Please design the wearing face of a DC breaker's stationary contact.

It sits on a flat copper seat 7 mm wide. Measured from the middle of the contact spot, the seat runs 3 mm down and 3.2 mm up. The moving arm is silver-plated copper, 1.5 mm thick across the seat, and touches over at most 3 mm of height. Play in its pivot lets it stray up to 1 mm to either side.

Open, the arm stands 7.6 mm from the seat. At least 6 mm of air must remain.

The arm presses with about 4 N. The contact carries 10 A all day and opens on anything from that to a 10 kA fault at 600 V DC. It must not weld shut or come off its seat when hot. Contact metal is the dearest material in the breaker and we use 600,000 of these a year, so keep it small.

Silver-tin oxide suits this duty: it conducts well and resists welding under an arc. It is pressed and fired as a plain block, 5 x 4 x 0.8 mm, with 0.5 mm corner radii.

The arm decides the area. Half its thickness plus its stray is 0.75 + 1 = 1.75 mm from the middle. The face is flat to 2.3 mm, inside a 0.2 mm chamfer that takes off the sharp edge. The flat's 3.6 mm height covers the 3 mm touch. Copper stays bare for 1 mm on each side of the tip.

At 0.8 mm thick the tip leaves 7.6 - 0.8 = 6.8 mm of open gap and uses only 16 mm³ of material.

Oxide on the back would keep solder from wetting it, so the back carries 40 micrometres of fine silver and is resistance brazed to the seat.

CAD program (OpenSCAD, mm):

```openscad
// Contact tip.

$fn = 96;

TIP = [5, 4];
TIP_T = 0.8;
CORNER_R = 0.5;
CHAMFER = 0.2;

module tip() {
    hull()
        for (x = [-1, 1], y = [-1, 1])
            translate([x * (TIP[0] / 2 - CORNER_R), y * (TIP[1] / 2 - CORNER_R), 0]) {
                // the contact face; the other is backed with fine silver
                cylinder(h = CHAMFER, r1 = CORNER_R - CHAMFER, r2 = CORNER_R);
                translate([0, 0, CHAMFER])
                    cylinder(h = TIP_T - CHAMFER, r = CORNER_R);
            }
}

tip();
```
